Behind a robot's column, a 55 mm conduit rises, arches beside a motor and comes down again; this part holds it up from the lid on which it stands. Take x along the lid and y up from it, in the conduit's plane. One clamp sits at (110, 352) on the upright run and one at (−160, 435), where the conduit slopes at 45°; between them its centre line climbs to y = 505. Each has two M6 screws 69 mm apart, and its back is 32.5 mm from the conduit's centre. On the outer side hangs an electronics case, 164 wide and 220 high, centred at (15, 170), with M5 screws on 147 × 203. The lid has M6 threads at x = −72, 5 and 82, 63.5 mm outward of the conduit's plane. Allow for a 100 N pull on the arch; 300 a year.

One upright sheet can carry both clamps on its inner face and the case on its outer face. Its outline follows the load: 190 mm wide at the foot, broad behind the case, then a single arm that rises to 482 mm for the sloping clamp.

The foot is bent outward under the case, 40 mm deep, with three 6.6 mm holes. The case starts 60 mm above the lid, so a key still reaches those screws.

The foot is the critical place. A 100 N pull at the arch's crown, 505 mm up, gives 50,500 / (190 × 5² / 6) = 64 MPa at the bend in 5 mm sheet. If it pulls outward, the row of screw holes bears the same moment on 190 − 3 × 6.6 = 170 mm, which makes 71 MPa. S235 takes both easily. Five millimetres also hold an M5 thread for the case. For the M6 clamp screws, which are opened whenever cables are changed, I make holes for pressed-in nuts.

It is laser-cut, bent once and drilled in a jig. The outline is broken on both sides to spare cables and hands.

CAD program (build123d, mm):

```python
"""Cable bracket. x and y are the brief's; z = 0 is the sheet's outer face, 37.5 mm outward of the conduit's plane, and z points toward the conduit."""

from math import cos, radians, sin, tan
from typing import NamedTuple
from build123d import *

PITCH = {3: 0.5, 4: 0.7, 5: 0.8, 6: 1, 8: 1.25, 10: 1.5, 12: 1.75, 16: 2, 20: 2.5}
CLEAR = {3: 3.4, 4: 4.5, 5: 5.5, 6: 6.6, 8: 9, 10: 11, 12: 13.5, 20: 22}
POINT = tan(radians(20))
CASE_SIZE = (220, 164)
CASE_AT = (15, 170)
CONDUIT_D = 35
ARCH_D = 55
JAW_EAR = 14
X, Y, Z = Vector(1, 0, 0), Vector(0, 1, 0), Vector(0, 0, 1)


def polar(r, angle):
    return r * cos(radians(angle)), r * sin(radians(angle))


def corners(w, h, x=0, y=0):
    return [(x + i * w / 2, y + j * h / 2) for i, j in ((1, 1), (-1, 1), (-1, -1), (1, -1))]


def spun(points, plane=Plane.XY, mode=Mode.ADD, blend=0, coves=()):
    """Revolves an outline of (radius, z) about the plane's normal; blend rounds its corners off the axis, but for the coves, each a corner with a radius of its own."""
    side = Plane(plane.origin, plane.x_dir, -plane.y_dir)
    with BuildSketch(mode=Mode.PRIVATE) as outline:
        with BuildLine():
            Polyline(*points, close=True)
        make_face()
        if blend:
            fillet([v for v in outline.vertices() if v.X > 0 and (round(v.X), round(v.Y)) not in dict(coves)], blend)
        for corner, r in coves:
            fillet(outline.vertices().sort_by_distance(Vector(corner))[0], r)
    return revolve(side * outline.sketch.face(), Axis(plane.origin, plane.z_dir), mode=mode)


class Holes(NamedTuple):
    """A pattern of drilled, reamed or tapped holes; sink is a counterbore or spot face (diameter, depth), cone a countersink's diameter."""
    face: Plane
    spots: list
    d: float
    depth: float
    kind: str = "drill"
    sink: tuple = (0, 0)
    over: float = 0
    fine: float = 0
    drilled: float = 0
    point: float = POINT
    cone: float = 0

    @property
    def pitch(self):
        return self.fine or PITCH[self.d]

    @property
    def pilot(self):
        """Diameter and full depth of the drilled hole."""
        if self.kind == "tap":
            core = self.d - self.pitch
            return round(core + 0.01, 1) if core < 13 else round(core * 2) / 2, self.drilled or self.depth + 3 * self.pitch
        return (round(self.d - (0.2 if self.d < 13 else 0.5), 1), self.drilled or self.depth + 2) if self.kind == "ream" else (self.d, self.depth)

    def cut(self):
        (core, deep), r, (sink, sunk) = self.pilot, self.d / 2, self.sink
        points = [(0, -deep - core / 2 * self.point * (core <= 25)), (core / 2, -deep)]
        points += [(core / 2, -self.depth), (r, -self.depth)] * (self.kind != "drill")
        points += [(r, -sunk), (sink / 2, -sunk), (sink / 2, self.over)] if sink else [(r, r - self.cone / 2), (self.cone / 2, 0)] if self.cone else [(r, self.over)]
        tool = spun([*dict.fromkeys(points), (0, self.over)], mode=Mode.PRIVATE)
        add([tool.moved(self.face.location * Pos(*spot)) for spot in self.spots], mode=Mode.SUBTRACT)

    def places(self, lift=0):
        """Where the screws' heads bear, lift above the face or the counterbore's floor."""
        return [self.face.location * Pos(*spot, lift - self.sink[1]) for spot in self.spots]

    def threads(self):
        return [{"male": False, "d": self.d, "pitch": self.pitch, "from": list(a.position), "to": list(b.position)}
                for a, b in zip(self.places(), self.places(self.sink[1] - self.depth))]


def tapped(face, spots, d, depth, **more):
    return Holes(face, spots, d, depth, "tap", **more)


def machine(*features):
    for feature in features:
        feature.cut()


def jaw_spots(d):
    return [(way * (d + JAW_EAR) / 2, 0) for way in (1, -1)]


CLINCH_NUT = (8.7, 0.9, 11, 4)  # M6: diameter and length of its shank and of its body


def clamp_holes(face, thick, d=CONDUIT_D):
    """Tapped in plate; thinner sheet takes self-clinching nuts."""
    return tapped(face, jaw_spots(d), 6, thick + 2.5) if thick >= 6 else Holes(face, jaw_spots(d), CLINCH_NUT[0], thick)


ARCH_RISER = 110
BRACKET_THICK, BRACKET_FOOT = 5, 40
BRACKET_OUTLINE = [(-90, 0), (100, 0), (100, 40), (155, 290), (155, 378), (-70, 378), (-150, 482), (-205, 482), (-205, 400), (-130, 300), (-90, 120)]
BRACKET_FEET = [(x, 22 - BRACKET_FOOT - 8) for x in (-72, 5, 82)]
ARCH_CLAMPS = [clamp_holes(Plane((x, y, BRACKET_THICK), polar(1, turn)), BRACKET_THICK, ARCH_D) for x, y, turn in ((ARCH_RISER, 352, 0), (-160, 435, 135))]
CASE_FACE = Plane((*CASE_AT, 0), -Y, -Z)  # on the sheet's outer face; this plane's x runs down
CASE_FIXING = corners(CASE_SIZE[0] - 17, CASE_SIZE[1] - 17)
BRACKET_WORK = [*ARCH_CLAMPS, tapped(CASE_FACE, CASE_FIXING, 5, BRACKET_THICK + 2.5)]


def angle_section(upright, foot, t):
    """The section of a bent angle, its heel on the origin: upright along +y, foot along +x."""
    with BuildSketch(mode=Mode.PRIVATE) as angle:
        Polygon((0, 0), (foot, 0), (foot, t), (t, t), (t, upright), (0, upright), align=None)
        fillet(angle.vertices().sort_by_distance((t, t))[0], t)
        fillet(angle.vertices().sort_by_distance((0, 0))[0], 2 * t)
    return angle.sketch


def bend_foot(t, foot):
    """Turns the part, a thick slab on z = t, into an upright sheet with a foot bent toward -z."""
    extrude(Plane((0, 0, t), -Z, X) * angle_section(600, foot, t), 400, both=True, mode=Mode.INTERSECT)


with BuildPart() as bracket:
    with BuildSketch(Plane.XY.offset(BRACKET_THICK)) as plan:
        Polygon(*BRACKET_OUTLINE, align=None)
        fillet(plan.vertices().filter_by_position(Axis.Y, 1, 600), 12)
    extrude(amount=-BRACKET_FOOT)
    bend_foot(BRACKET_THICK, BRACKET_FOOT)
    machine(Holes(Plane.XZ, BRACKET_FEET, CLEAR[6], BRACKET_THICK), *BRACKET_WORK)

result = bracket.part
```
